Please design the sliding member of an 8 in door bolt. Its length is 203.2 mm and its section 19.05 x 6.35 mm, both fixed by the trade and by pockets already in buildings. Datum: the middle of the lower edge at the rear end, X towards the tip.

It slides in two guides, 19.85 mm wide inside, with 1.85 mm radii in their upper corners; a spring keeps it against their roofs. The tip must find a slot 8.3 mm high. A knob stands on top at X 13. Its knurled shank, 8 mm across and 7 mm long, goes through and is riveted flush below. A stop pin is pressed in from below at X 73.9, with a knurled foot 8 mm across and 4.8 mm long, sunk flush.

The worst load is 2,224 N square to the broad face, 25.4 mm beyond the last support. The top shows and must be bright brass, unbroken but for the knob. Indoors, some on fire doors. 30,000 a year.

Strength decides the material, since the section can't grow. With 1.5 mm corners the section modulus is 123 mm³, and 2,224 x 25.4 / 123 = 459 MPa. Cold-drawn S355 yields at 520 MPa. That is a margin of only 1.13, which I accept. Solid brass would bend, so the steel is brass-plated.

It is sawn from drawn flat, and the drawn surfaces stay. The 1.5 mm corners clear the guides' 1.85 mm radii when the bar is centred. A 0.8 mm bevel round the tip leads it into the slot.

Both holes are made from the underside in one set-up. The knob's is 7.9 mm, so the knurl bites, with a 90° countersink 11 mm across. Its volume suits the 0.65 mm of shank that stands through. The pin's hole is 7.9 mm across, flat-bottomed and 5 mm deep. It sinks the foot flush and leaves 1.35 mm of steel, so the top stays whole.

The part in FreeCAD (millimetres):

```python
"""Bar. Origin: the middle of the lower edge of the rear end."""

import FreeCAD as App
import Part
from FreeCAD import Vector

BAR_L, BAR_W, BAR_T = 203.2, 19.05, 6.35
BAR_EDGE_R, TIP_BEVEL = 1.5, 0.8
THROW = 30.2
KNOB_X = 13
KNOB_D, KNOB_FOOT_D, KNOB_TAPER_H = 25.4, 17.5, 14
SHANK_HOLE_D = 7.9
SHANK_HEAD_D = 11  # flush in a 90 degree countersink
GUIDE_L = 19.05
REAR_GUIDE_X = 35
STRAP_T = 2.28
PIN_HOLE_D = 7.9
PIN_DEPTH = 5
PIN_D = 4.5
KNOB_REACH = (KNOB_FOOT_D + (KNOB_D - KNOB_FOOT_D) * STRAP_T / KNOB_TAPER_H) / 2
AHEAD = REAR_GUIDE_X - GUIDE_L / 2 - KNOB_X - KNOB_REACH
BACK = THROW - AHEAD
PIN_X = REAR_GUIDE_X + GUIDE_L / 2 + BACK + PIN_D / 2

blank = Part.makeBox(BAR_L, BAR_W, BAR_T, Vector(0, -BAR_W / 2, 0))

long_edges = [e for e in blank.Edges if e.BoundBox.XLength > BAR_L / 2]
rounded = blank.makeFillet(BAR_EDGE_R, long_edges)

tip_edges = [e for e in blank.Edges if e.BoundBox.XMin > BAR_L - 0.01]
bevelled = blank.makeChamfer(TIP_BEVEL, tip_edges)

shank_hole = Part.makeCylinder(SHANK_HOLE_D / 2, BAR_T, Vector(KNOB_X, 0, 0))
countersink = Part.makeCone(
    SHANK_HEAD_D / 2,
    SHANK_HOLE_D / 2,
    (SHANK_HEAD_D - SHANK_HOLE_D) / 2,
    Vector(KNOB_X, 0, 0),
)
pin_hole = Part.makeCylinder(PIN_HOLE_D / 2, PIN_DEPTH, Vector(PIN_X, 0, 0))

result = bevelled.common(rounded).cut(countersink).cut(shank_hole).cut(pin_hole)
Part.show(result)
```
